Please design one half of an animal's snout, the front of a toy's moving lid. Its mirror image sits against it on the centre plane.

Measure forward from the front end of the lid's deck, outward from the centre plane, and up from the deck's underside. The deck is 60 mm wide and 7.5 mm thick, and the snout should continue its width and narrow toward a nose. A block under the snout, from 0 to 15 mm forward and up to 7.5 mm outward, has its top at height 0. One mushroom pin stands on it at 7.5 mm forward and 3.75 mm outward: 4.06 mm head, 2.9 mm neck, 2.8 mm high. That pin is the only hold.

If the lid shuts on a hand, the nose is pushed up with about 0.9 N. The motor lifts this weight at the far end of the lid, so every gram counts. 20,000 a year.

Weight and a single pin shape this piece. It is a shell of ABS, 45 mm long and 15 mm high at the centre, with walls of 1.6 to 2 mm, and open below, behind and in front. The half-width is 30 mm at the deck and narrows from 18.5 mm forward to 8.5 mm at the nose.

A thin shell can't hold a pin, so a rail, 7.5 mm wide and 5 mm high, runs along the centre plane. Its groove is 2.9 mm deep, which clears the 2.8 mm pin and leaves 2.1 mm above. The groove runs lengthwise, so the snout slides on from the front.

Pushed up at the nose, the piece tips about its rear end: 0.9 x 45 / 7.5 = 5.4 N on the pin. The tight groove has to hold that, which a fit test must show.

It is moulded in two halves with two slides. The slanting front edge is chamfered by 0.7 mm for small hands.

The part in CadQuery (millimetres):

```python
"""Near snout."""

import math
import cadquery as cq

GRID = 15
HALF = GRID / 2
GROOVE_D, MOUTH = 4, 3
GROOVE_AXIS, SHALLOW = 2.2, 2.9  # below the face: the groove's middle, and the floor of a shallow groove
RUN = 0.2
DRAFT = 1
DECK_W = 60
SNOUT_L, SNOUT_NOSE, SNOUT_SKIRT = 45, 8.5, 18.5
SNOUT_OUT = [(0, 15), (-3.75, 15), (-9.3, 12.2), (-30, 9.3), (-30, 0.5)]
SNOUT_IN = [(-1.6, 13), (-3.3, 13), (-8.7, 10.3), (-27.8, 7.6), (-28, 0.5)]
SNOUT_SHOULDER, SNOUT_WALL, RAIL_H = 5.5, 2, 5


def long_edge(point):
    """Selects the edge along x through a corner of the section."""
    return cq.selectors.NearestToPointSelector((-SNOUT_L / 2, *point))


def snout_rail_groove():
    r = GROOVE_D / 2
    neck_z = GROOVE_AXIS - math.sqrt(r**2 - (MOUTH / 2) ** 2)
    floor_y = math.sqrt(r**2 - (SHALLOW - GROOVE_AXIS) ** 2)
    return (
        cq.Workplane("YZ", origin=(0, -HALF / 2, 0))
        .moveTo(-MOUTH / 2, 0)
        .lineTo(MOUTH / 2, 0)
        .lineTo(MOUTH / 2, neck_z)
        .threePointArc((r, GROOVE_AXIS), (floor_y, SHALLOW))
        .lineTo(-floor_y, SHALLOW)
        .threePointArc((-r, GROOVE_AXIS), (-MOUTH / 2, neck_z))
        .close()
        .extrude(-SNOUT_L)
    )


def snout_room():
    """The hollow under the skin."""
    section = [*SNOUT_IN, (-DECK_W / 2 + SNOUT_WALL, -1), (SNOUT_IN[0][0], -1)]
    return (
        cq.Workplane("YZ")
        .polyline(section)
        .close()
        .extrude(-SNOUT_L)
        .edges(long_edge(SNOUT_IN[3]))
        .fillet(SNOUT_SHOULDER - SNOUT_WALL)
    )


plan = [(0, 1), (-SNOUT_L, 1), (-SNOUT_L, -SNOUT_NOSE), (-SNOUT_SKIRT, -DECK_W / 2), (0, -DECK_W / 2)]
swept = cq.Vector(plan[3][1] - plan[2][1], plan[2][0] - plan[3][0], 0).normalized()

body = (
    cq.Workplane("YZ")
    .polyline([*SNOUT_OUT, (0, SNOUT_OUT[-1][1])])
    .close()
    .extrude(-SNOUT_L)
    .edges(long_edge(SNOUT_OUT[2]))
    .fillet(4)
    .edges(long_edge(SNOUT_OUT[3]))
    .fillet(SNOUT_SHOULDER)
)
body = body.intersect(cq.Workplane("XY").polyline(plan).close().extrude(GRID + 1, taper=0.75 * DRAFT))

leading = max(body.faces("%PLANE").vals(), key=lambda f: f.normalAt().dot(swept))
edges = [e for e in leading.Edges() if e.Center().z > 1 and e.Center().x > 0.4 - SNOUT_L]
body = body.newObject(edges).chamfer(0.7)

rail = (
    cq.Workplane("YZ")
    .workplane(offset=-RUN)
    .polyline([(0, 0), (RUN - HALF, 0), (-HALF, RAIL_H), (0, RAIL_H)])
    .close()
    .extrude(-(SNOUT_L - 2 * RUN))
)

result = body.cut(snout_room()).union(rail).cut(snout_rail_groove())
```
